Two of these face the jaws of a drill press vise, so 40,000 are needed a year. Each lies on a flat milled seat of grey iron, 76 mm wide and 20 mm high from the sliding ways to the jaw's top, and is held by two M4 countersunk socket screws, 40 mm apart and 9.5 mm below that top edge, whose heads must stay below the gripping face. It presses on steel work with up to 4.5 kN, must keep the work from slipping as the drill turns, mustn't rub on the ways, and is wetted by cutting fluid.

Steel work would soon dent a soft face, so the plate is C45, hardened once it is coined and drilled, then ground along its top edge.

It is cropped from strip as a 76 x 19 mm piece. Flush with the jaw's top, that leaves 1 mm of air over the ways. The thickness of 4 mm comes from the screws: a 90° countersink 9.36 mm wide takes 2.4 mm, which leaves 1.6 mm of straight hole under the head, and the head sits 0.2 mm below the face.

Two sets of vee grooves, 0.5 mm deep and 12 mm apart along the top edge, cross on the face and give it edges that bite. They are shallow and straight, so one press stroke can coin them in annealed strip, which suits 40,000 plates better than milling.

The model, in FreeCAD:

```python
"""Jaw plate."""

import FreeCAD as App
import Part
from FreeCAD import Vector

JAW_W = 76
PLATE_T, PLATE_H = 4, 19
PLATE_HOLES = 40
PLATE_CLEAR = 4.5
SINK_D = 9.36
GROOVE_PITCH, GROOVE_DEPTH, GROOVE_SHIFT = 12, 0.5, 1.5  # coined vee grooves, which cross and notch the top edge
GROOVE_RUN = 4 * GROOVE_PITCH  # from edge to edge, so that they cross on both


def make_grooves():
    """The two sets of vee grooves in a jaw plate, which run on past its edges."""
    notches = JAW_W // GROOVE_PITCH
    starts = [(k + 0.5) * GROOVE_PITCH for k in range(-notches // 2 - GROOVE_RUN // GROOVE_PITCH, notches // 2)]
    up = Vector(0, 0, GROOVE_DEPTH)
    grooves = []
    for side in (1, -1):
        way = Vector(side * GROOVE_RUN, -PLATE_H, 0)
        way.normalize()
        across = up.cross(way)
        for x in starts:
            end = Vector(GROOVE_SHIFT + side * x, 0, PLATE_T) - way * JAW_W
            square = Part.makePolygon([end + up, end + across, end - up, end - across, end + up])
            grooves.append(Part.Face(square).extrude(way * (2 * JAW_W)))
    return grooves[0].multiFuse(grooves[1:])


grooves = make_grooves()
plate = Part.makeBox(JAW_W, PLATE_H, PLATE_T, Vector(-JAW_W / 2, -PLATE_H, 0)).cut(grooves)
for x in (-PLATE_HOLES / 2, PLATE_HOLES / 2):
    hole = Part.makeCylinder(PLATE_CLEAR / 2, PLATE_T, Vector(x, -PLATE_H / 2, 0))
    sink = Part.makeCone(SINK_D / 2, 0, SINK_D / 2, Vector(x, -PLATE_H / 2, PLATE_T), Vector(0, 0, -1))
    plate = plate.cut(hole.fuse(sink))

result = plate.removeSplitter()
Part.show(result)
```
